- Job: carries a hanging slider on one cross rod. Two sleeves work side by side, 72 mm apart, and must be parallel.
- Datum: the middle of the slider's upright plate, on the sleeve's axis. The plate is 16 mm thick, with a 35 mm eye. Its nearest edge is 24 mm from the axis.
- Bushes: one at each end, 28 mm outside for an H7 seat. Flange 35 mm across and 1.5 mm thick, with a 1 mm radius behind it.
- Frame walls stand at ±68 mm. The slider must move 23 mm each way before a bush flange meets a wall.
- Each bush may press sideways with 11.3 kN, centred 34 mm from the datum.
- For indoor cranes, 500 a year.

Travel sets the length: 136 − 2 × (23 + 1.5) = 87 mm. I turn it from S355 tube in two diameters. One end is 37 mm over 35.5 mm, and its shoulder stops on the plate. The rest is 34.8 mm and slides through the eye. The plate then sits in the middle without a gauge.

The 37 mm leaves 5.5 mm to the plate's edge, room for a 4 mm fillet weld. The thinner end is the weaker one: 11.3 kN × 26 mm / 2,400 mm³ = 122 MPa, about a third of yield.

Welding pulls the bores out of line, so both sleeves get their final 28 mm bore afterwards, in one setting. That makes them parallel at the rods' pitch. A 1.2 mm chamfer at each mouth clears the radius behind the bush's flange.

The model, in OpenSCAD:

```openscad
// Sleeve. Carries two bushes; its shoulder stops on the hanger, the slider's upright plate.
//
// Z runs along the axis from the thicker end's face; the datum, the middle of the plate, lies at Z = 43.5.

$fn = 96;

PLATE = 10;
BODY_WIDTH = 156;
INSIDE_WIDTH = BODY_WIDTH - 2 * PLATE;
ROD_PITCH = 72;
LEAD_IN = 0.5;
SLIDER_Y = -7;  // where the slider stands in its travel, with the rail this far off the body's middle
WANDER = 16;  // the least travel from there, either way: 15, and 1 for the welded frame's tolerance
FOLLOW = WANDER + abs(SLIDER_Y);  // travel each way from the body's middle
BUSH_D = 28;  // ISO 3547 flanged wrapped bush, 25 x 28 x 21.5, for an H7 seat and an f7 rod
BUSH_FLANGE = 1.5;
BUSH_SEAT_CHAMFER = 1.2;  // clears the flange's bend
HANGER_LENGTH = 120;
SLEEVE_WELD_LAND = 5.5;  // for a 4 mm fillet, between the sleeve's shoulder and the hanger's edge
SLEEVE_LENGTH = INSIDE_WIDTH - 2 * (FOLLOW + BUSH_FLANGE);
SLEEVE_D = HANGER_LENGTH - ROD_PITCH - 2 * SLEEVE_WELD_LAND;
HANGER_EYE = 35;
SLEEVE_PILOT = HANGER_EYE - 0.2;
HANGER_THICKNESS = 16;
SLEEVE_SHOULDER = (SLEEVE_LENGTH - HANGER_THICKNESS) / 2;

module sleeve() {
    rotate_extrude()
        polygon([
            [BUSH_D / 2 + BUSH_SEAT_CHAMFER, 0],
            [SLEEVE_D / 2 - LEAD_IN, 0],
            [SLEEVE_D / 2, LEAD_IN],
            [SLEEVE_D / 2, SLEEVE_SHOULDER],
            [SLEEVE_PILOT / 2, SLEEVE_SHOULDER],
            [SLEEVE_PILOT / 2, SLEEVE_LENGTH - LEAD_IN],
            [SLEEVE_PILOT / 2 - LEAD_IN, SLEEVE_LENGTH],
            [BUSH_D / 2 + BUSH_SEAT_CHAMFER, SLEEVE_LENGTH],
            [BUSH_D / 2, SLEEVE_LENGTH - BUSH_SEAT_CHAMFER],
            [BUSH_D / 2, BUSH_SEAT_CHAMFER],
        ]);
}

sleeve();
```
